- Holds the pivot pin on which the lower door of a floor-standing laboratory oven turns. It stays in view and gets wiped down.
- Datum: the pivot's axis on the plinth's top, in mm.
- Plinth: three M6 threads at 22, 44 and 66 to the left, 19 behind. Its flat top reaches 13 in front of the axis and 15 to the right. The cabinet's front is 44 behind.
- Pin: seat 10.04 diameter, with a 22 collar above it.
- The door's lower edge sweeps 11 above the plinth. M6 button heads are 3.3 high.
- A screw head, 6.6 across, hangs 2.6 below the door's edge. With the door shut it is 69 to the left and 2 behind; it swings forward as the door opens.
- Door: an estimated 26 kg, its centre 349 to the left. The pin takes 26 x 9.81 = 255 N down and 255 x 349 / 618 = 144 N to the right, 18 above the plinth.
- One per oven, 300 a year.

Height is scarce: the door passes 11 mm above the plinth. A 5 mm plate with 3.3 mm screw heads leaves 2.7 mm. The screw head under the door's edge passes 11 - 2.6 - 5 = 3.4 mm above the plate. It would clear the hinge's own screw heads by only 0.1 mm, but it starts 17 mm in front of the nearest one and swings away from them.

The plate is flat, 90 x 53 mm with R8 corners, laser-cut from 304. It needs no paint, which the turning door and the pressed pin would damage. It ends with the plinth's flat at the front and 4 mm before the cabinet.

Strength is ample. Suppose the plinth's sheet gave no support under the pivot. At the nearest screw the plate would then take 255 x 22 + 144 x 15.75 = 7900 N mm. Its section there, 46 mm wide and 5 mm thick, has a modulus of 193 mm³: 41 MPa.

The pin's seat is drilled and reamed to 10 mm, since a laser cut is too rough for 0.04 mm of interference. A 0.5 mm chamfer leads the pin in from above. The three screw holes are 6.6 mm.

The model, in OpenSCAD:

```openscad
// Bottom hinge.

$fn = 96;

M6_CLEAR = 6.6;
EASE = 0.5; // chamfer at the top of the pin's hole
PIVOT_X = 882;
PIVOT_Y = -44;
PIN_D = 10;
HINGE_X = [805, 895];
HINGE_T = 5;
HINGE_FRONT = -57;
HINGE_R = 8;
HINGE_SCREW_X = [816, 838, 860];
BOTTOM_SCREW_Y = -25;
BOTTOM_HINGE_BACK = -4;
eps = 0.01;

module holes(d, start, end, places = [[0, 0]]) {
    for (p = places)
        translate([p[0], p[1], start - eps])
            cylinder(d = d, h = end - start + 2 * eps);
}

// Revolves a closed profile of (diameter, z) about Z.
module turned(profile) {
    rotate_extrude()
        polygon([for (p = profile) [p[0] / 2, p[1]]]);
}

module pin_seat() {
    turned([
        [0, -eps],
        [PIN_D, -eps],
        [PIN_D, HINGE_T - EASE],
        [PIN_D + 2 * (EASE + eps), HINGE_T + eps],
        [0, HINGE_T + eps]
    ]);
}

module plate() {
    left = HINGE_X[0] - PIVOT_X;
    right = HINGE_X[1] - PIVOT_X;
    front = HINGE_FRONT - PIVOT_Y;
    back = BOTTOM_HINGE_BACK - PIVOT_Y;

    difference() {
        linear_extrude(HINGE_T)
            offset(r = HINGE_R)
                offset(delta = -HINGE_R)
                    translate([left, front])
                        square([right - left, back - front]);
        pin_seat();
        holes(M6_CLEAR, 0, HINGE_T,
              [for (x = HINGE_SCREW_X) [x - PIVOT_X, BOTTOM_SCREW_Y - PIVOT_Y]]);
    }
}

plate();
```
